The spray booms of a drone swing from upright, for transport, to level, for work. This fitting joins the boom's tube to its hinge.
Datum: hinge axis; the boom runs along z.
- Hinge: a fork with a 6 mm bolt, leaving a 13.2 mm gap between one ear and a steel pressure washer. A fibre friction washer, 18 mm across and 1.6 mm thick, lies on each side of the fitting, pressed with 600 N.
- Stops: the fork has a flat face 13 mm from the axis on top and another on its end. The boom must rest on one upright and on the other when level.
- Tube: 22 mm outside, 20 mm bore, glued on; its end sits 29 mm from the axis.
- Load: 6 N·m downwards when level, in a hard landing.
- It gets wet with spray. Mass counts. 400 a year.

The fitting has three jobs in a row: hinge, stop and tube socket. I turn it from 26 mm 6061 bar and mill the hinge end flat.

The tongue is 10 mm thick, which with two 1.6 mm washers fills the 13.2 mm gap. Its end has a 10 mm radius, so it backs the whole 18 mm washer.

Above it a 26 mm collar starts 13 mm from the axis. Its flat face lands on the fork's top when upright and on its end when level, so one face makes both stops. At 6 N·m, with about 11 mm of lever, the collar's edge presses with some 550 N.

The spigot is 19.6 mm across and 24 mm long, leaving 0.2 mm all round for glue and for stray in the tube's bore. It is bored 14 mm from the tube end to save mass; the bore ends 7 mm short of the stop face, which stays backed by solid metal.

The model, in CadQuery:

```python
"""Boom root. Carries the inner tube, and turns about y."""

import cadquery as cq

BORE_PLAY = 0.4
BOOM_D = 22
BOOM_WALL = 1
CLEVIS_HALF = 13
TONGUE_T = 10
TONGUE_R = 10
BOOM_COLLAR_D = 26
BOOM_COLLAR_L = 16
BOOM_SPIGOT = 24
BOOM_BORE = 14

SPIGOT_D = BOOM_D - 2 * BOOM_WALL - BORE_PLAY

root = (
    cq.Workplane("XY", origin=(0, 0, CLEVIS_HALF))
    .circle(BOOM_COLLAR_D / 2)
    .extrude(BOOM_COLLAR_L)
    .faces(">Z")
    .edges()
    .chamfer(0.5)
    .faces(">Z")
    .workplane()
    .circle(SPIGOT_D / 2)
    .extrude(BOOM_SPIGOT)
    .faces(">Z")
    .edges()
    .chamfer(0.8)
    .faces(">Z")
    .workplane()
    .hole(BOOM_BORE, BOOM_COLLAR_L + BOOM_SPIGOT - 7)
)

tongue = (
    cq.Workplane("XZ")
    .moveTo(-TONGUE_R, CLEVIS_HALF)
    .lineTo(-TONGUE_R, 0)
    .threePointArc((0, -TONGUE_R), (TONGUE_R, 0))
    .lineTo(TONGUE_R, CLEVIS_HALF)
    .close()
    .moveTo(0, 0)
    .circle(6.1 / 2)
    .extrude(TONGUE_T / 2, both=True)
)

result = root.union(tongue)
```
